On the left end of a lift reducer's shaft, this crank drives a push rod through a 60 mm stroke and stops the mechanism just past either end. Measured outward from the reducer's middle, the 25 mm shaft is free from 43 to 78 mm, with a key 8 mm wide and 32 mm long that stands 3 mm proud; the rod's bush begins at 78.2 mm and turns on a 16 mm pin held in the crank. The pin swings forward from straight down to straight up, under a rod load of up to 3.4 kN, and two fixed pads, 12 mm across, lie 14 mm below the shaft's axis, 31 mm ahead of and behind it and 50 mm from the reducer's middle. They must stop the crank 5° past each dead centre. 1,000 a year, indoors.

A stroke of 60 mm between dead centres means a throw of 30 mm. The load gives 3.4 kN × 0.03 m = 102 N m, or 8.2 kN at the key. On 3 × 32 mm of key flank that is 85 MPa, which C45 takes.

The arm is 16 mm thick and lies next to the rod. A 40 mm boss runs 19 mm inward from it, so the hub is 35 mm long and covers the whole key. An M6 set screw over the key holds the crank along the shaft.

The stop dog grows from the boss at right angles to the throw. It points forward at the bottom of the stroke and backward at the top, so one dog serves both pads. Its flanks taper by 5° a side to lie flat on them.

Arm, boss and dog are milled from one piece, and the keyway is broached.

CAD program (CadQuery, mm):

```python
"""Left crank. It turns about z; z = 0 is the arm's inner face, 62 mm from the reducer's middle, and the finished part's +z points inward, to the reducer. At the bottom of the stroke +x points down and +y forward."""

import math
import cadquery as cq

pin_d = 16
lead_in = 0.5
block_t = 16
stroke = 60
crank_z = 90
crank_shaft = 25
crank_hub = 22
crank_boss_r = 20
crank_boss_l = 19
dog_l = 38
dog_overrun = 5
crank_key = (8, 7, 4, 3.3)
eye_r = 15
dog_pad_z = 76


def polar(r, degrees):
    return r * math.cos(math.radians(degrees)), r * math.sin(math.radians(degrees))


throw = stroke / 2


def crank_blank():
    slant = math.degrees(math.acos((crank_hub - eye_r) / throw))
    (hx, hy), (ex, ey) = polar(crank_hub, slant), polar(eye_r, slant)
    return (
        cq.Workplane("XY")
        .moveTo(hx, hy)
        .threePointArc((-crank_hub, 0), (hx, -hy))
        .lineTo(throw + ex, -ey)
        .threePointArc((throw + eye_r, 0), (throw + ex, ey))
        .close()
        .extrude(block_t)
    )


def dog_blank():
    """The crank's boss and its stop dog, whose flanks lie flat on the chassis's pads one overrun beyond each dead centre."""
    root = (crank_z - dog_pad_z) / math.cos(math.radians(dog_overrun))
    tip = root - dog_l * math.tan(math.radians(dog_overrun))
    dog = (
        cq.Workplane("XY")
        .polyline([(-root, 0), (root, 0), (tip, dog_l), (-tip, dog_l)])
        .close()
        .extrude(-crank_boss_l)
    )
    return (
        cq.Workplane("XY")
        .circle(crank_boss_r)
        .extrude(-crank_boss_l)
        .union(dog)
        .edges("|Z")
        .filter(lambda e: 1 < e.Center().y < crank_boss_r)
        .fillet(10)
    )


def make_right_crank():
    """The keyway and the dog lie on +y, square to the throw, with the set screw over the key."""
    key_top = crank_shaft / 2 + crank_key[3]
    keyway = (
        cq.Workplane("XY", origin=(0, key_top / 2, -crank_boss_l))
        .rect(crank_key[0], key_top)
        .extrude(crank_boss_l + block_t)
    )
    set_screw = cq.Workplane("XZ", origin=(0, 0, block_t / 2)).circle(6 / 2).extrude(-crank_hub - 2)
    return (
        crank_blank()
        .union(dog_blank())
        .faces(">Z")
        .workplane(origin=(0, 0, 0))
        .hole(crank_shaft)
        .pushPoints([(throw, 0)])
        .hole(pin_d)
        .faces("<Z or >Z")
        .edges("%CIRCLE")
        .filter(lambda e: e.IsClosed())
        .chamfer(lead_in)
        .cut(keyway)
        .cut(set_screw)
    )


result = make_right_crank().mirror("XY")
```
